- Carries a welding robot's wrist, and houses the motor that tilts it.
- Datum: wrist tilt axis, which runs along x; y back along the forearm.
- Rear, at y 536: a steel hub with a 44 mm pilot, six M6 on an 86 circle and a 5 mm dowel.
- Wrist: 84 wide, centred, sweeping 99 mm in radius.
- Its reducer seats at x −56: 62 pilot, eight M3 on a 71 circle. Its pivot seats at x +50: 54 pilot, four M3 on a 62 circle.
- Motor: 60 square, 90 long from x −56, parallel to the tilt axis at y 144, belted outside x −56; slides 1.5 each way.
- Wrist leads, a 6 mm bundle, run inside from the rear.
- Loads at the rear: 280 N m bending, 98 N m twist.
- IP54; 1,500 a year; solution heat treatment is bought outside.

A tube gives the most stiffness for its mass and hides the leads. At 70 mm outside with 6 mm walls, 280 N m gives 280,000 / 17,800 = 16 MPa.

Toward the wrist the tube widens into a room for the motor and then a fork. The fork's gap is 88 mm, 2 mm clear on each side of the wrist, and 106 mm deep, 7 mm beyond its sweep.

Room, gap and tube are all undercut, so I sand cast A356 with cores. It gets T6 before milling. Stock of 2.5 mm stands on the machined faces, but only 1.6 mm on the pivot's seat and the clip's pad beside it.

The reducer's and the pivot's bores lie on one axis, one in each ear. Wide flat faces at x −56 and x +65 take gasketed covers over belt and cables, and the leads are reached from the second. The rear flange is 102 mm across and 10 mm thick, with its screws outside the tube.

The model, in CadQuery:

```python
"""Forearm."""

import math
import cadquery as cq

PITCH = {2.5: 0.45, 3: 0.5, 4: 0.7, 5: 0.8, 6: 1, 8: 1.25, 10: 1.5, 12: 1.75, 16: 2}
TAP_DRILL = {2.5: 2.05, 3: 2.5, 4: 3.3, 5: 4.2, 6: 5, 8: 6.8, 10: 8.5, 12: 10.2, 16: 14}
CLEAR = {2.5: 2.9, 3: 3.4, 4: 4.5, 5: 5.5, 6: 6.6, 8: 9, 10: 11, 12: 13.5, 16: 18}
WAYS = {"+X": (1, 0, 0), "-X": (-1, 0, 0), "+Y": (0, 1, 0), "-Y": (0, -1, 0), "+Z": (0, 0, 1), "-Z": (0, 0, -1)}


def facing(way, x=0, y=0, z=0):
    """A face that looks this way. Its first coordinate runs along y on faces that look along x, else along x."""
    return cq.Plane(origin=(x, y, z), xDir=(0, 1, 0) if "X" in way else (1, 0, 0), normal=WAYS[way])


def polar(radius, degrees, about=(0, 0)):
    return about[0] + radius * math.cos(math.radians(degrees)), about[1] + radius * math.sin(math.radians(degrees))


def bolt_circle(d, count, start=0):
    return [polar(d / 2, start + 360 * k / count) for k in range(count)]


def four(u, v, about=(0, 0)):
    return [(about[0] + a * u, about[1] + b * v) for a, b in ((1, 1), (-1, 1), (-1, -1), (1, -1))]


def paired(*spots):
    return [(u, side * v) for u, v in spots for side in (1, -1)]


def oblong(u0, u1, v0, v1, r):
    """A rectangle with round corners. Outlines are lists of circles (u, v, radius), anticlockwise."""
    return [(u1 - r, v1 - r, r), (u0 + r, v1 - r, r), (u0 + r, v0 + r, r), (u1 - r, v0 + r, r)]


CENTRE = [(0, 0)]
FOREARM = 668
DRAFT = 1.5
STOCK = 2.5  # on cast faces that are machined, save the floor of the cable well, which has 1.6
HUB_DOWEL = (5, 12)
BELT_PITCH = 3
J5_BELT = (30, 20, 121)


def pitch_radius(teeth):
    return teeth * BELT_PITCH / (2 * math.pi)


def belt_centres(first, second, teeth):
    free = BELT_PITCH * (teeth - (first + second) / 2)
    return (free + math.sqrt(free ** 2 - 8 * (pitch_radius(first) - pitch_radius(second)) ** 2)) / 4


J5_MOTOR_Y = belt_centres(*J5_BELT)
J4_OUTPUT = (76, 21)
J5_BODY = (62, 13)
J5_CASE_SPOTS = bolt_circle(71, 8, 22.5)
CLIPS = {26: (15, 21.5, 6), 22: (15, 19.5, 6), 13: (12, 14, 5), 6: (12, 10.5, 5), 4: (12, 9.5, 5)}  # bundle: band width, axis to screw, thread
CLIP_BAND = 1
CLIP_LINER = 1.8


def clip_height(bundle):
    return bundle / 2 + CLIP_LINER + CLIP_BAND


J4_SEAT_Y = -97
J4_HUB_LENGTH = 14
FOREARM_PILOT = 44
FOREARM_SPOTS = bolt_circle(86, 6, 30)
J4_HUB_DOWEL_SPOTS = [(-43, 0)]
PLATE_SPOTS = four(39, 20)
FOREARM_ROOT = FOREARM + J4_SEAT_Y - J4_OUTPUT[1] - J4_HUB_LENGTH
FOREARM_FLANGE, TUBE, TUBE_WALL = (102, 10), 70, 6
FORK, FORK_DEPTH, CABLE_FACE, CABLE_FLOOR, BELT_FACE, EAR = 44, 106, 65, 50, -56, 54
CABLE_SIDE = [(-52, 0, 22), (0, 0, EAR), (287, -27, 10), (287, 27, 10), (0, 0, EAR)]
CABLE_WELL = [(-52, 0, 11), (0, 0, EAR - 10), (278, -20, 7), (278, 20, 7), (0, 0, EAR - 10)]
BELT_SIDE = [(0, 0, EAR), (196, -30, 12), (196, 30, 12)]
# along the arm, half width, lowest, highest, fullness
NECK_ROWS = [(185, 41, -54, 58, 6), (215, 39, -51, 58, 5), (290, 35.5, -39, 56, 3), (345, TUBE / 2, -TUBE / 2, 38, 2.1),
             (400, TUBE / 2, -TUBE / 2, TUBE / 2, 2), (FOREARM_ROOT - 6, TUBE / 2, -TUBE / 2, TUBE / 2, 2)]
MOTOR_BAY = (FORK_DEPTH + 6, 200, 34)  # from y, to y, half height
CABLE_SEAT, J5_SEAT, PIVOT_SEAT = facing("+X", CABLE_FACE), facing("-X", BELT_FACE), facing("+X", CABLE_FLOOR)
MOTOR_SEAT = facing("-X", -FORK, J5_MOTOR_Y)
ROOT_SEAT = facing("+Y", y=FOREARM_ROOT)
CABLE_COVER_SPOTS = [(-68, 0), *paired((0, 48), (140, 40), (282, 31.5))]
BELT_COVER_SPOTS = paired((-35, 34.5), (75, 44.5), (202.5, 18))
J5_PLATE_SPOTS = [(J5_MOTOR_Y + u, v) for u, v in PLATE_SPOTS]
PIVOT_SPOTS = bolt_circle(62, 4, 45)
EAR_CLIP = facing("+X", CABLE_FLOOR, 94, -22)
BAY_CLIP = facing("+X", -clip_height(6), 262, -CLIPS[6][1])


def tangents(circles, inset=0):
    """For each circle of an outline: where the outline meets it, the middle of its arc, and where it leaves."""
    circles = [(u, v, r - inset) for u, v, r in circles]
    normals = []
    for (u, v, r), (p, q, s) in zip(circles, circles[1:] + circles[:1]):
        normals.append(math.degrees(math.atan2(q - v, p - u) - math.acos((r - s) / math.hypot(p - u, q - v))))
    arcs = []
    for k, (u, v, r) in enumerate(circles):
        turn = (normals[k] - normals[k - 1]) % 360
        arcs.append([polar(r, normals[k - 1] + turn * part, (u, v)) for part in (0, 0.5, 1)])
    return arcs


def outline(circles, at, inset=0):
    """The closed line that runs round a list of circles."""
    arcs = tangents(circles, inset)
    line = cq.Workplane(at).moveTo(*arcs[0][0])
    for k, (a, middle, b) in enumerate(arcs):
        if k:
            line = line.lineTo(*a)
        line = line.threePointArc(middle, b)
    return line.close()


def drafted(circles, x0, x1, draft):
    """An outline drawn from a parting plane at x0 to x1, with draft."""
    inset = abs(x1 - x0) * math.tan(math.radians(draft))
    return cq.Solid.makeLoft([outline(circles, facing("+X", x0)).val(), outline(circles, facing("+X", x1), inset).val()], True)


def last_below(values, x):
    """The index of the last of these rising values that is not above x."""
    return sum(value <= x for value in values) - 1


def section(y, half, x0, x1, fullness):
    """A link's outline across its length: two full curves that lean in from the parting line."""
    edges = []
    for high in (x1, x0):
        lean = math.tan(math.radians(DRAFT)) * abs(high)
        turns = [k * math.pi / 400 for k in range(401)]
        rise = [math.sin(t) ** (2 / fullness) if 0 < k < 400 else 0 for k, t in enumerate(turns)]
        fine = [cq.Vector(high * r, y, (half - lean * r) * math.copysign(abs(math.cos(t)) ** (2 / fullness), math.cos(t))) for t, r in zip(turns, rise)]
        run = [0]
        for a, b in zip(fine, fine[1:]):
            run.append(run[-1] + (b - a).Length)
        points = [fine[0]]
        for k in range(1, 16):
            s = run[-1] * k / 16
            i = last_below(run, s)
            points.append(fine[i] + (fine[i + 1] - fine[i]) * ((s - run[i]) / (run[i + 1] - run[i])))
        points.append(fine[-1])
        ways = [cq.Vector(way * high, 0, -lean).normalized() * (run[-1] / 16) for way in (1, -1)]
        edges.append(cq.Edge.makeSpline(points, tangents=ways, parameters=list(range(17)), scale=False))
    return cq.Wire.assembleEdges(edges)


def row_at(rows, x):
    """A row between the given ones, on curves that never overshoot them."""
    rates = [[(v - u) / (b[0] - a[0]) for u, v in zip(a, b)] for a, b in zip(rows, rows[1:])]
    slopes = [rates[0], *([2 * p * q / (p + q) if p * q > 0 else 0 for p, q in zip(a, b)] for a, b in zip(rates, rates[1:])), rates[-1]]
    k = min(max(last_below([r[0] for r in rows], x), 0), len(rows) - 2)
    h = rows[k + 1][0] - rows[k][0]
    t = (x - rows[k][0]) / h
    return [(1 + 2 * t) * (1 - t) ** 2 * a + t * (1 - t) ** 2 * h * p + t * t * (3 - 2 * t) * b + t * t * (t - 1) * h * q for a, b, p, q in zip(rows[k], rows[k + 1], slopes[k], slopes[k + 1])]


def even_rows(rows, span=None):
    start, end = span or (rows[0][0], rows[-1][0])
    return [row_at(rows, start + (end - start) * k / 19) for k in range(20)]


def flowing(rows, wall=0, span=None):
    """A smooth body through rows or, with a wall, the room inside it."""
    return cq.Solid.makeLoft([section(y, half - wall, x0 + wall, x1 - wall, n) for y, half, x0, x1, n in even_rows(rows, span)])


def revolved(profile, at, spots=CENTRE):
    """A profile of points (radius, z) turned about a plane's normal, at each spot."""
    tool = cq.Workplane("XZ").polyline(profile).close().revolve(360, (0, 0, 0), (0, 1, 0)).val()
    return cq.Workplane(at).newObject([tool.moved(cq.Location(at) * cq.Location(cq.Vector(u, v, 0))) for u, v in spots])


def flat(at, span, over=6, corner=10):
    """A milled face. over: how much stock may stand above it."""
    return outline(oblong(*span, corner), at).extrude(over)


def spot_face(at, d, over=6):
    return cq.Workplane(at).circle(d / 2).extrude(over)


def bore(at, d, depth, over):
    """An H7 bore with a lead-in."""
    r = d / 2
    return revolved([(0, -depth), (r, -depth), (r, -0.4), (r + 0.4, 0), (r + 0.4, over), (0, over)], at)


def through(at, spots, d, depth, over=0.5):
    return cq.Workplane(at).workplane(offset=over).pushPoints(spots).circle(d / 2).extrude(-(over + depth + 0.2))


def blind(at, spots, d, depth, drill, drill_depth, over=0.5):
    """Blind holes over the deeper, pointed hole that the drill leaves."""
    r, core = d / 2, drill / 2
    profile = [(0, -drill_depth - core * math.tan(math.radians(20))), (core, -drill_depth), (core, -depth), (r, -depth), (r, over), (0, over)]
    return revolved(list(dict.fromkeys(profile)), at, spots)


def tapped(at, spots, size, depth):
    return blind(at, spots, size, depth, TAP_DRILL[size], depth + 2 * PITCH[size])


def dowel_holes(at, spots, dowel, spare=0):
    """Blind holes for half a dowel's length."""
    depth = dowel[1] / 2 + spare
    return blind(at, spots, dowel[0], depth, dowel[0] - 0.2, depth + 1.0)


def zero_mark(at):
    """One of two dimples that stand side by side at an axis's zero. They tell the motor's turn, and the encoder the rest"""
    return blind(at, CENTRE, 2.5, 1.5, 2.5, 1.5, over=1.5)


def forearm_outside():
    neck = FOREARM_ROOT - FOREARM_FLANGE[1]
    flange = (
        cq.Workplane("XY")
        .polyline([(0, neck - 8), (TUBE / 2 - 2, neck - 8), (TUBE / 2 + 2, neck), (FOREARM_FLANGE[0] / 2, neck),
                   (FOREARM_FLANGE[0] / 2, FOREARM_ROOT + STOCK), (0, FOREARM_ROOT + STOCK)])
        .close()
        .revolve(360, (0, 0, 0), (0, 1, 0))
    )
    return (
        cq.Workplane(obj=drafted(CABLE_SIDE, 0, CABLE_FACE + STOCK, draft=1))
        .union(drafted(BELT_SIDE, 0, BELT_FACE - STOCK, draft=1))
        .union(flowing(NECK_ROWS))
        .union(flange)
    )


def fork_gap():
    return outline(oblong(-FORK, FORK, -100, FORK_DEPTH, 5), facing("+Z", z=-70)).extrude(140)


def forearm_room():
    start, end, half = MOTOR_BAY
    # boss for the harness clip
    height = 34 + STOCK
    boss = cq.Solid.makeCone(11, 11 - height * math.tan(math.radians(DRAFT)), height,
                             BAY_CLIP.origin - cq.Vector(34, 0, 0), cq.Vector(1, 0, 0))
    return (
        cq.Workplane(obj=flowing(NECK_ROWS, TUBE_WALL, (190, FOREARM_ROOT - 11)))
        .union(cq.Workplane(facing("+Y", y=FOREARM_ROOT - 20)).circle((FOREARM_PILOT - 6) / 2).extrude(30))
        .union(outline(oblong(start, end, -half, half, 6), facing("+X", -FORK - 1)).extrude(FORK + CABLE_FACE))
        .union(outline(oblong(end - 20, 285.5, -26, 26, 5), facing("+X")).extrude(CABLE_FACE))
        .union(drafted(CABLE_WELL, CABLE_FACE + STOCK + 1, CABLE_FLOOR + 1.6, draft=2))
        .cut(boss)
    )


forearm = forearm_outside().cut(fork_gap()).cut(forearm_room())

# cable side
forearm = (
    forearm
    .cut(flat(CABLE_SEAT, (-80, 305, -60, 60)))
    .cut(spot_face(PIVOT_SEAT, 74))
    .cut(flat(EAR_CLIP, (-12, 24, -11, 20)))
    .cut(spot_face(BAY_CLIP, 24, over=4))
    .cut(tapped(CABLE_SEAT, CABLE_COVER_SPOTS, 4, 8))
    .cut(through(PIVOT_SEAT, PIVOT_SPOTS, 3, CABLE_FLOOR - FORK))
    .cut(through(EAR_CLIP, CENTRE, 5, CABLE_FLOOR - FORK))
)

# belt side
forearm = (
    forearm
    .cut(flat(J5_SEAT, (-60, 215, -60, 60)))
    .cut(bore(J5_SEAT, J5_BODY[0], 13, over=0.5))
    .cut(bore(facing("-X", FORK), 54, 9.5, over=1))
    .cut(flat(MOTOR_SEAT, (-32, 32, -31.5, 31.5), over=15, corner=8))
    .cut(flat(MOTOR_SEAT, (15, 44, -10, 10), over=15, corner=8))
    .cut(tapped(J5_SEAT, J5_CASE_SPOTS, 3, 7))
    .cut(tapped(J5_SEAT, BELT_COVER_SPOTS, 3, 7))
    .cut(tapped(J5_SEAT, J5_PLATE_SPOTS, 4, 8))
)

# root flange, harness clip and zero marks
forearm = (
    forearm
    .cut(flat(ROOT_SEAT, (-60, 60, -60, 60)))
    .cut(bore(ROOT_SEAT, FOREARM_PILOT, 12, over=0.5))
    .cut(through(ROOT_SEAT, FOREARM_SPOTS, CLEAR[6], FOREARM_FLANGE[1]))
    .cut(dowel_holes(ROOT_SEAT, J4_HUB_DOWEL_SPOTS, HUB_DOWEL, 0.5))
    .cut(tapped(BAY_CLIP, CENTRE, 5, 10))
    .cut(zero_mark(facing("+Z", 0, FOREARM_ROOT - 5, FOREARM_FLANGE[0] / 2)))
    .cut(zero_mark(facing("+Z", -FORK - 4, 0, EAR - 0.8)))
)

result = forearm
```
